A television has a sealed speaker box in each side. This part is the box's front wall and carries the sound units. Datum: centre of its front face, X across, Y up, in mm.

- Rear shell of the box: ABS, 66 × 330 outside with 8 mm corners, wall 2.5, inside 61 × 325 at its rim. The joint must be airtight and permanent.
- One driver (70 g) and two passive radiators (10 g each) at Y −124, 0 and 124. Each has a 52 mm flange that lies on the front face, and a 45.4 mm body behind it.
- Cabinet bosses for 2.9 mm tapping screws at X ±38.5, Y −140, 0 and 140, level with the front face.
- Sound collars in the cabinet, up to 64 mm wide outside, meet the front face round the units; the lowest is open at the bottom.
- The cabinet's side wall is almost 49 mm from the centreline.
- Indoor use, 5 W of sound.
- 200,000 a year.

The wall must seal against the rear shell for good, so I mould it in ABS too and weld the two together. The plate is 66 × 330 × 2.5 mm, the shell's own outline and wall.

A rim 2 mm high stands on the back, 60.6 × 324.6 mm outside. It drops into the shell's 61 × 325 mm opening with 0.2 mm a side, so the shell centres itself before welding. Outside the rim a 2.7 mm border is left as the seat for the shell's 2.5 mm wall. An ultrasonic weld between two flat faces melts unevenly and may leak, so a pointed ridge stands on this seat, 0.5 mm high and 1 mm wide at its foot. It runs all round the box, 1.25 mm in from the shell's outline and so under the middle of the shell's wall, to melt first and close the joint. Until it melts it holds the shell 0.5 mm off the seat, and the other 1.5 mm of the rim's height still centres the shell.

The three holes are 46 mm. They pass the 45.4 mm bodies and leave a 3 mm ring under each flange for glue. The plate is 33 mm wide each side of the centre, so the sides of the 64 mm collars land on it.

The screws lie outside the box, where they cannot leak. Three 9 mm wide bars run across the plate and end in ears, 86 mm over all, with 3.4 mm holes. That leaves almost 6 mm to the cabinet's side.

The model, in CadQuery:

```python
"""Speaker baffle."""

import cadquery as cq

CLEAR_3 = 3.4
BOX_W = 66
BOX_H = 330
BOX_T = 2.5
BOX_R = 8
RIDGE_H = 0.5  # melts first when the shell is welded on
DRIVER_YS = (-124, 0, 124)
DRIVER_HOLE = 46
BOX_EARS = [(x, y) for x in (-38.5, 38.5) for y in (-140, 0, 140)]


def slab(w, h, r, z0, z1, draft=1):
    """A block that is w x h at z0 and narrows toward z1."""
    plane = cq.Plane(origin=(0, 0, z0), xDir=(1, 0, 0), normal=(0, 0, z1 - z0))
    outline = cq.Sketch().rect(w, h).vertices().fillet(r)
    return cq.Workplane(plane).placeSketch(outline).extrude(abs(z1 - z0), taper=draft)


ears = (
    cq.Workplane("XY")
    .pushPoints([(0, y) for x, y in BOX_EARS if x > 0])
    .slot2D(2 * BOX_EARS[-1][0] + 9, 9)
    .extrude(BOX_T)
)
holes = (
    cq.Workplane("XY")
    .pushPoints(BOX_EARS)
    .circle(CLEAR_3 / 2)
    .pushPoints([(0, y) for y in DRIVER_YS])
    .circle(DRIVER_HOLE / 2)
    .extrude(BOX_T)
)

# The ridge's 45 degree sides meet under the middle of the shell's wall, which is as thick as the plate
inset = BOX_T / 2 - RIDGE_H
foot = (BOX_W - 2 * inset, BOX_H - 2 * inset, BOX_R - inset)
ridge = slab(*foot, BOX_T, BOX_T + 2 * RIDGE_H, 45).cut(slab(*foot, BOX_T + 2 * RIDGE_H, BOX_T, 45))

rim = BOX_T + 0.2
result = (
    cq.Workplane("XY")
    .rect(BOX_W, BOX_H)
    .extrude(BOX_T)
    .edges("|Z")
    .fillet(BOX_R)
    .union(ears)
    .union(slab(BOX_W - 2 * rim, BOX_H - 2 * rim, BOX_R - rim, BOX_T, BOX_T + 2))
    .cut(slab(BOX_W - 2 * rim - 3, BOX_H - 2 * rim - 3, BOX_R - rim - 1.5, BOX_T + 2, BOX_T))
    .union(ridge)
    .cut(holes)
)
```
